Each end of a module's open drive belt is gripped between a holder and this part. Heights are from the holder's ledges, lengths from the belt's cut end.

1. Belt: AT5, 46 mm wide, teeth 1.2 mm high, back 1.5 mm thick. It may carry 35 N per centimetre of width and tooth. The first tooth's middle is at 2.5 mm.
2. Pull: up to 1,980 N. The belt must not be pierced.
3. The holder is a channel, open below. Its roof is 1.4 mm above two ledges, which start 23.3 mm from the middle; its cheeks are 48 mm apart.
4. Four M3 screws come through each cheek, 5 mm below the ledges, at 6.5, 22.5, 38.5 and 54.5 mm.
5. Room: 10 mm below the ledges, 66 mm long. At the far end a pulley's flange comes close to the lower edge.
6. Quantity: 6,000 a year.

How many teeth must it hold? One carries 35 x 4.6 = 161 N, so 12 give 1,930 N and fall short. Thirteen give 2,090 N and set the length at 65 mm.

The tooth form is the same across the whole width, so the plate is sawn from a 6061 extrusion that has the grooves in it, then milled to 47.8 mm. That leaves 0.1 mm to each cheek.

Its crests stop on the holder's ledges, metal on metal. The belt's back is then squeezed by 0.1 mm. The screws pull sideways and don't press the plate home, so it must be held hard against the ledges while they are tightened. The grooves are 1.3 mm deep, so the teeth don't bottom first.

Eight M3 threads enter from the sides, below the belt, and leave its cords whole. In shear each screw takes 250 N, about 50 MPa. The plate is 9.5 mm thick, and a 5 mm chamfer at the far end clears the pulley's flange.

The model, in build123d:

```python
"""Belt clamp. The belt's cut end lies at x = 90.5, the holder's ledges at z = 73."""

import math
from build123d import *

PITCH = {3: 0.5, 4: 0.7, 5: 0.8, 6: 1, 8: 1.25}
CORE = {3: 2.5, 4: 3.3, 5: 4.2, 6: 5, 8: 6.8}
DRILL_POINT = 118
BELT_PITCH = 5
TOOTH_H = 1.2
TOOTH_TIP = 2.5
TOOTH_FLANK = 25
PULLEY_D = 64
AXIS_Z = 41
STEP_X = 90
GRIP_TEETH = 13
GRIP_SQUEEZE = 0.1
GRIP_W = 47.8
LOCK_Z = (63.5, 81)
LOCK_PLAY = 0.5
LOCK_CHAMFER = 5
LOCK_SCREW_X = 97
LOCK_SCREW_PITCH = 16
LOCK_SCREW_Z = 68
LOCK_THREAD = 7
BELT_END_X = STEP_X + LOCK_PLAY
LOCK_X = (BELT_END_X, BELT_END_X + GRIP_TEETH * BELT_PITCH)
LAND_Z = AXIS_Z + PULLEY_D / 2
SIDES = (-1, 1)
LOCK_SCREWS = [(LOCK_SCREW_X + k * LOCK_SCREW_PITCH, s) for s in SIDES for k in range(4)]
DOWN = (Align.CENTER, Align.CENTER, Align.MAX)


def tan(degrees):
    return math.tan(math.radians(degrees))


def outline(corners):
    """A face through corners (u, v) or (u, v, radius)."""
    with BuildSketch() as face:
        with BuildLine():
            Polyline(*[c[:2] for c in corners], close=True)
        make_face()
        for radius in sorted({c[2] for c in corners if len(c) > 2}):
            spots = [c[:2] for c in corners if c[2:] == (radius,)]
            fillet([v for v in face.vertices() if any(math.dist((v.X, v.Y), s) < 1e-6 for s in spots)], radius)
    return face.sketch


def facing(point, normal):
    """A place on a face, with z out of the face."""
    return Plane(point, z_dir=normal).location


def turned(profile):
    """A round body from corners (radius, z)."""
    with BuildPart() as body:
        with BuildSketch(Plane.XZ):
            add(outline(profile))
        revolve(axis=Axis.Z)
    return body.part


def drill_depth(thread, depth):
    return depth + 2 * PITCH[thread]


def drilled(d, depth):
    """The room of a blind hole with its drill point."""
    return turned([(0, 0), (0, -depth - d / 2 / tan(DRILL_POINT / 2)), (d / 2, -depth), (d / 2, 0)])


def tapped(thread, depth):
    """The room of a blind thread and of its core hole."""
    with BuildPart() as hole:
        add(drilled(CORE[thread], drill_depth(thread, depth)))
        Cylinder(thread / 2, depth, align=DOWN)
    return hole.part


def belt_clamp_section():
    """(x, z) of the toothed plate; its grooves are deeper than the belt's teeth by the squeeze."""
    (back, nose), low = LOCK_X, LOCK_Z[0]
    foot, deep = TOOTH_TIP / 2, TOOTH_H + GRIP_SQUEEZE
    mouth = foot + deep * tan(TOOTH_FLANK)
    middles = [nose - (k + 0.5) * BELT_PITCH for k in range(GRIP_TEETH)]
    grooves = [(x + u, LAND_Z - down) for x in middles for u, down in ((mouth, 0), (foot, deep), (-foot, deep), (-mouth, 0))]
    return [(back, low, 1.5), (nose - LOCK_CHAMFER, low, 1), (nose, low + LOCK_CHAMFER, 1), (nose, LAND_Z), *grooves, (back, LAND_Z)]


with BuildPart() as clamp:
    with BuildSketch(Plane.XZ):
        add(outline(belt_clamp_section()))
    extrude(amount=GRIP_W / 2, both=True)
    with Locations(*[facing((x, s * GRIP_W / 2, LOCK_SCREW_Z), (0, s, 0)) for x, s in LOCK_SCREWS]):
        add(tapped(3, LOCK_THREAD), mode=Mode.SUBTRACT)

result = clamp.part
```
